We need the back half of the case of a 1.85 kg hand-held electrical tester. Zero is the seam's centre; x and y are seen from behind, z runs rearward, in mm.

- Front half: outline 209 × 148, corner radius 6, with an inner tongue 2 high and 1.1 thick. Its M3 threads start at (±91,±64), z −8.
- Battery: 400 g, 138 × 75 × 19, centred at (24,−19.5), back at z 27.5. A metal hat 104 wide straddles it along y. The hat's feet bear at z 17.5, with M3 holes ±45 and ±46 from the battery's centre.
- Connector panel: 160 × 42 × 2.4, centred on the seam, outer face at y 71.1.
- Strap pins: 3 mm, fixed in the front half at (±112,±64), reaching z 18. Each bears 150 N. Webbing needs z 0 to 10.5.

Rubber will cover sides and corners, out to 238 × 160 and z 32.5. Two anti-slip strips of it cross the back at y ±42, each in a groove 10 wide and 0.5 deep. Expect 1 m falls (300 g inside) and dust. A workshop opens it with a screwdriver. Yearly: 2,000.

The shell must hold a heavy battery through a fall, support the strap pins and still come off with four screws. I injection mould it in PC-ABS V0, which is tough and takes all these seats in one piece. Walls are 2.5 mm with 1° draft.

- **Battery:** at 300 g it pushes with 0.4 × 300 × 9.81 = 1,180 N. The fence round it is 8.5 mm high, so it passes 1.5 mm under the hat's feet. The hat leaves the ends free, so stops there rise 15.5 mm, each braced by five gussets.
- **Hat bosses:** the upper two stand far from the top wall. Ribs tie them to it and to both side walls.
- **Case screws:** 11 mm tubes run 8 mm past the seam to the front threads. Their wells end in a 2.5 mm floor, so short screws reach and the wells stay walled off from the inside.
- **Strap lugs:** they start at z 10.5, clear of the webbing. A cone leads each pin into its 3.2 mm bore.
- **Seam:** a 2.2 mm deep rebate takes the tongue and makes dust turn corners.

The model, in build123d:

```python
"""Rear shell."""

from functools import cache
from math import atan, degrees, radians, tan
from build123d import *

CASE_W, CASE_H, CASE_R = 209, 148, 6
HALF = 30  # seam to face
WALL, DRAFT = 2.5, 1
FLOOR = HALF - WALL
FACE_W, CREASE, SLOPE = 192, 63.5, 33  # the flat face, and the angle of its upper and lower chamfers
WINDOW_W, WINDOW_H, BEVEL = 155, 87, 5
LEDGE = 26.2  # gasket seat behind the window
INLAYS = [(118, 14, 61), (136, 13, -60.5)]  # width, height, middle
INLAY_DEEP, INLAY_RIM = 1.2, 2
LAP_HIGH, LAP_THICK = 2, 1.1  # lapped seam
CASE_SCREWS = [(x, y) for x in (-91, 91) for y in (-64, 64)]
BOSS_D, CASE_BOSS = 8, 8  # diameter, and where the two halves' bosses meet
INSERT_D = 4
STRIP_Y, STRIP_W, STRIP_DEEP = 42, 10, 0.5  # grooves across the back for the rubber's anti-slip strips
PIN_X, PIN_Y, PIN_D, PIN_L = 112, 64, 3, 36
PIN_PRESS, PIN_LEAD = 0.03, 1  # tight in the front shell; a cone leads it into the rear one
PINS = [(x, y) for x in (-PIN_X, PIN_X) for y in (-PIN_Y, PIN_Y)]
GAP, LUG_TOP = 10.5, 21  # half the room for webbing between the two halves' strap lugs; where the lugs end, under the rubber
PANEL_L = 160
PANEL_W = 42
PANEL_T = 2.4
PACK_AT = (24, -19.5)
PACK_L = 138
PACK_W = 75
FENCE_Z, END_STOP_Z, END_STOP_W, FENCE_RIB = 19, 12, 50, 1.5
RETAINER_Z = 17.5
RETAINER_HOLES = [(x, y) for y in (-46, 46) for x in (-45, 45)]
UP = (Align.CENTER, Align.CENTER, Align.MIN)
DOWN = (Align.CENTER, Align.CENTER, Align.MAX)
CUT = Mode.SUBTRACT


def shifted(points, by):
    return [(x + by[0], y + by[1]) for x, y in points]


RETAINER_SCREWS = shifted(RETAINER_HOLES, PACK_AT)


def pad(w, h, root, tip, r=0, draft=DRAFT):
    """A drafted block: w x h at height root, narrowing toward height tip."""
    with BuildPart() as p:
        with BuildSketch():
            RectangleRounded(w, h, r) if r else Rectangle(w, h)
        extrude(amount=abs(tip - root), taper=draft)
    return Pos(0, 0, root) * Rot(180 * (tip < root), 0, 0) * p.part


def post(d, root, tip, draft=DRAFT):
    """A drafted round: d across at height root, narrowing toward height tip."""
    high = abs(tip - root)
    with BuildPart() as p:
        Cone(d / 2, d / 2 - high * tan(radians(draft)), high, align=UP)
    return Pos(0, 0, root) * Rot(180 * (tip < root), 0, 0) * p.part


def turned(*profile):
    """A round piece from its (radius, z) outline."""
    with BuildPart() as p:
        with BuildSketch(Plane.XZ):
            Polygon(*profile, align=None)
        revolve()
    return p.part


def bush(d, bore, z0, z1):
    return turned((bore / 2, z0), (d / 2, z0), (d / 2, z1), (bore / 2, z1))


@cache
def hull(inset=0):
    """The chamfered form of a half case; with an inset, the room inside it."""
    high = HALF - inset
    with BuildPart() as p:
        add(pad(CASE_W - 2 * inset, CASE_H - 2 * inset, 0, high, CASE_R - inset))
        for plane, edge, angle in ((Plane.YZ, CREASE, SLOPE), (Plane.XZ, FACE_W / 2, 45)):
            edge -= inset * tan(radians(angle / 2))
            foot = edge + (high + 1) / tan(radians(angle))
            with BuildSketch(plane):
                Polygon((-foot, -1), (foot, -1), (edge, high), (-edge, high), align=None)
            extrude(amount=CASE_W, both=True, mode=Mode.INTERSECT)
    return p.part


@cache
def outside(front):
    """A half case, solid, with all that is shaped from its outer side."""
    with BuildPart() as p:
        add(hull())
        for x, y in PINS:  # strap lugs
            side = 1 if x > 0 else -1
            with Locations((x - side * 4.5, y)):
                add(pad(17, 8, GAP, LUG_TOP, 3))
            with Locations((x - side * 5, y)):
                add(pad(3, 3, LUG_TOP, GAP), mode=CUT)
        for w, h, y in INLAYS if front else ():  # plinths that carry the inlays over the chamfers
            with Locations((0, y)):
                add(pad(w + 2 * INLAY_RIM + 4, h + 2 * INLAY_RIM + 4, HALF - 6, HALF, 6, 18.5))
        add(hollows(front), mode=CUT)
    return p.part


@cache
def hollows(front):
    """Window, recesses and screw wells."""
    with BuildPart() as p:
        if front:
            deep = HALF - LEDGE - 0.8
            add(pad(WINDOW_W + 2 * BEVEL, WINDOW_H + 2 * BEVEL, HALF, HALF - deep, BEVEL + 1, degrees(atan(BEVEL / deep))))
            add(pad(WINDOW_W + 0.2, WINDOW_H + 0.2, HALF, LEDGE, 1))
            for w, h, y in INLAYS:
                with Locations((0, y)):
                    add(pad(w, h, HALF, HALF - INLAY_DEEP, 2.5))
        else:
            with Locations((0, STRIP_Y), (0, -STRIP_Y)):
                add(pad(CASE_W, STRIP_W, HALF, HALF - STRIP_DEEP))
            with Locations(*CASE_SCREWS):
                add(post(7.2, HALF, WALL - CASE_BOSS, 0.6))
    return p.part


def lug_shadows():
    """The room under the strap lugs, where the wall leans inward."""
    with BuildPart() as p:
        with Locations(*PINS):
            add(pad(2 * (PIN_X - CASE_W / 2 + 0.5), 10, 0, GAP))
    return p.part


def pin_seat(front):
    if front:
        return bush(PIN_D - PIN_PRESS, 0, 0, PIN_L / 2)
    r, deep = PIN_D / 2 + 0.1, PIN_L / 2 + 0.4
    return turned((0, 0), (r + PIN_LEAD, 0), (r + PIN_LEAD, GAP), (r, GAP + 1.5 * PIN_LEAD), (r, deep), (0, deep))


def seam_ring(play, z, high):
    """The lap of the seam, on the inner half of the wall."""
    with BuildPart() as p:
        with BuildSketch(Plane.XY.offset(z)):
            out = WALL - LAP_THICK - play
            RectangleRounded(CASE_W - 2 * out, CASE_H - 2 * out, CASE_R - out)
            RectangleRounded(CASE_W - 2 * WALL, CASE_H - 2 * WALL, CASE_R - WALL, mode=CUT)
            with Locations((0, CASE_H / 2)):
                Rectangle(PANEL_L + 6 - 4 * play, 10, mode=CUT)
        extrude(amount=high)
    return p.part


def half_case(front, room):
    """What both shells share: the wall, the slot and notch for the panel, the seats of the strap pins."""
    slot_y = CASE_H / 2 - WALL - 1.6
    with BuildPart() as hollow:
        add(room)
        with Locations((0, slot_y - 1)), GridLocations(27, 0, 5, 1):
            add(pad(1.7, 10, FLOOR, PANEL_W / 2 - 4, draft=0.6), mode=CUT)
        with Locations((0, slot_y)), GridLocations(PANEL_L, 0, 2, 1):
            add(pad(6.4, 8, FLOOR, 0, draft=0.6), mode=CUT)
    with BuildPart() as p:
        add(outside(front))
        add(hollow.part, mode=CUT)
        with Locations((0, slot_y)):
            add(pad(PANEL_L + 1.2, PANEL_T + 1, 0, PANEL_W / 2 + 0.2), mode=CUT)
        with Locations((0, slot_y + 3)):
            add(pad(PANEL_L - 3.4, 6, 0, PANEL_W / 2 - 2), mode=CUT)
        add(lug_shadows(), mode=CUT)
        with Locations(*PINS):
            add(pin_seat(front), mode=CUT)
    return p.part


def insert_holes(points, mouth):
    """Tapered, so that the knurl of a hot insert melts into its wall; shorter by as much as a chamfer falls away above it."""
    r, fall = INSERT_D / 2, tan(radians(SLOPE))
    return [Pos(x, y) * post(INSERT_D, mouth, FLOOR - max(0, abs(x) + r - FACE_W / 2, (abs(y) + r - CREASE) * fall), 0.6) for x, y in points]


def battery_bay():
    """A fence round the pack, with a high, gusseted stop at each end."""
    length = PACK_L + 4.6
    with BuildPart() as gusset:
        for z, long, thick in ((FLOOR, length + 13, FENCE_RIB), (END_STOP_Z + 1, length - 1, FENCE_RIB - 0.4)):
            with BuildSketch(Plane.XY.offset(z)):
                Rectangle(long, thick)
        loft()
    with BuildPart() as p:
        add(pad(length, PACK_W + 4.2, FLOOR, FENCE_Z, 3))
        add(pad(length, END_STOP_W, FLOOR, END_STOP_Z))
        with GridLocations(0, 11, 1, 5):
            add(gusset.part)
        add(pad(PACK_L + 1, PACK_W + 1.2, END_STOP_Z, FLOOR, 1.5), mode=CUT)
    return p.part


@cache
def make_rear_shell():
    with BuildPart() as tubes:
        with Locations(*CASE_SCREWS):
            add(post(11, FLOOR, -CASE_BOSS, 0.6))
    with BuildPart() as room:
        add(hull(WALL))
        add(tubes.part, mode=CUT)
        add(Pos(PACK_AT) * battery_bay(), mode=CUT)
        upper = RETAINER_SCREWS[2:]  # ribs tie these two bosses to three walls
        add(Pos(0, upper[0][1]) * pad(CASE_W, FENCE_RIB, FLOOR, FENCE_Z - 0.5, draft=0.6), mode=CUT)
        with Locations(*shifted(upper, (0, 23))):
            add(pad(FENCE_RIB, 46, FLOOR, FENCE_Z + 1, draft=0.6), mode=CUT)
        with Locations(*RETAINER_SCREWS):
            add(post(BOSS_D + 0.2, FLOOR, RETAINER_Z), mode=CUT)
    with BuildPart() as p:
        add(half_case(False, room.part))
        add(split(tubes.part, Plane.XY, Keep.BOTTOM, mode=Mode.PRIVATE))
        add(hollows(False), mode=CUT)
        add(seam_ring(0.15, 0, LAP_HIGH + 0.2), mode=CUT)
        with Locations(*CASE_SCREWS):
            Cylinder(1.7, CASE_BOSS, align=DOWN, mode=CUT)
        add(insert_holes(RETAINER_SCREWS, RETAINER_Z), mode=CUT)
    return p.part


result = make_rear_shell()
```
